- A cup that stands on a piston, guides its upper end, stops it at the bottom and shows the operator its height. Datum: the face it stands on.
- That face has a pilot 65.9 mm across and 2 mm high, and takes six M6 screws on an 80 mm circle.
- A fixed ring, 12 mm thick with a 114 mm bore, surrounds the cup. Guide tape inside it leaves 112.8 mm. At the top of the stroke the ring's underside is level with the datum.
- The piston travels 93 mm down from there. The cup must then rest on the ring and carry the piston, about 25 N.
- A lifting chain runs up through the middle. It is fitted first, so its top link, 86 mm wide and of 13 mm bar, must pass through the cup's floor.
- Open to grit and damp.
- 200 a year.

Grit will reach the sliding surface, so it should be hard-wearing and free of paint or rust: polished 304. A cup 2 mm thick can be spun from a round blank on a simple former, which suits 200 a year.

The outside is 112 mm, 0.4 mm a side inside the tape; a spun wall needs that much. The height follows from the stroke: 93 mm of travel, 12 mm of ring and 2 mm of rim make 107 mm. The rim is turned out to 124 mm, so it lands on the ring all round.

The floor has a 66 mm hole, bored true to the wall, because this hole centres the cup on its pilot. A slot of 90 x 16 mm crosses it and passes the top link with 1.5 mm to spare on each flat side. The six screw holes lie clear of the slot.

The part in build123d (millimetres):

```python
"""Sleeve. Goes on over the lifting chain, which is fitted first."""

from math import acos, cos, radians, sin, tan
from build123d import *

CLEAR = {3: 3.4, 4: 4.5, 5: 5.5, 6: 6.6, 8: 9, 12: 13}  # clearance holes
CLAMP_PCD = 80
CLAMP_SCREWS = 6
SLEEVE_PILOT = 66
SLEEVE_D, SLEEVE_H, SLEEVE_T, SLEEVE_RIM, SLEEVE_R = 112, 107, 2, 124, 4
MASTER_LINK = (13, 110, 60)
LINK_WAY_L, LINK_WAY_W = MASTER_LINK[2] + 2 * MASTER_LINK[0] + 4, MASTER_LINK[0] + 3  # a slot in the sleeve's floor passes the master link


def ring_of(pcd, count, first=0):
    """Places on a pitch circle."""
    return [(pcd / 2 * cos(radians(first + 360 * k / count)), pcd / 2 * sin(radians(first + 360 * k / count))) for k in range(count)]


CLAMP_HOLES = ring_of(CLAMP_PCD, CLAMP_SCREWS, 180 / CLAMP_SCREWS)


def rad(u, v, size):
    """A corner of an outline, rounded."""
    return u, v, "round", size


def cham(u, v, size=0.5):
    """A corner of an outline, chamfered."""
    return u, v, "chamfer", size


def strokes(corners):
    """A closed outline as lines (start, end) and arcs (start, middle, end)."""
    runs = []
    for k, corner in enumerate(corners):
        here = Vector(*corner[:2])
        back, on = ((Vector(*c[:2]) - here).normalized() for c in (corners[k - 1], corners[(k + 1) % len(corners)]))
        half = acos(max(-1, min(1, back.dot(on)))) / 2
        if len(corner) == 2:
            runs.append([here])
        elif corner[2] == "chamfer":
            runs.append([here + back * corner[3], here + on * corner[3]])
        else:
            leg, sag = corner[3] / tan(half), corner[3] / sin(half) - corner[3]
            runs.append([here + back * leg, here + (back + on).normalized() * sag, here + on * leg])
    found = [s for run, after in zip(runs, runs[1:] + runs[:1]) for s in (run, [run[-1], after[0]])]
    return [[(p.X, p.Y) for p in s] for s in found if (s[0] - s[-1]).length > 1e-6]


def outline(corners, plane=Plane.XZ):
    """The face inside an outline; on Plane.XZ its corners are (radius, height)."""
    edges = [(Edge.make_line if len(s) == 2 else Edge.make_three_point_arc)(*map(plane.from_local_coords, s)) for s in strokes(corners)]
    return Face(Wire(edges))


SLEEVE_PROFILE = [
    cham(SLEEVE_PILOT / 2, 0, 0.3), rad(SLEEVE_D / 2, 0, SLEEVE_R + SLEEVE_T), rad(SLEEVE_D / 2, SLEEVE_H - SLEEVE_T, SLEEVE_T), (SLEEVE_RIM / 2, SLEEVE_H - SLEEVE_T),
    (SLEEVE_RIM / 2, SLEEVE_H), rad(SLEEVE_D / 2 - SLEEVE_T, SLEEVE_H, 2 * SLEEVE_T), rad(SLEEVE_D / 2 - SLEEVE_T, SLEEVE_T, SLEEVE_R), (SLEEVE_PILOT / 2, SLEEVE_T)]

with BuildPart() as sleeve:
    revolve(outline(SLEEVE_PROFILE), Axis.Z)
    with Locations(*CLAMP_HOLES):
        Hole(CLEAR[6] / 2)
    with BuildSketch():
        SlotOverall(LINK_WAY_L, LINK_WAY_W)
    extrude(amount=SLEEVE_T, mode=Mode.SUBTRACT)

result = sleeve.part
```
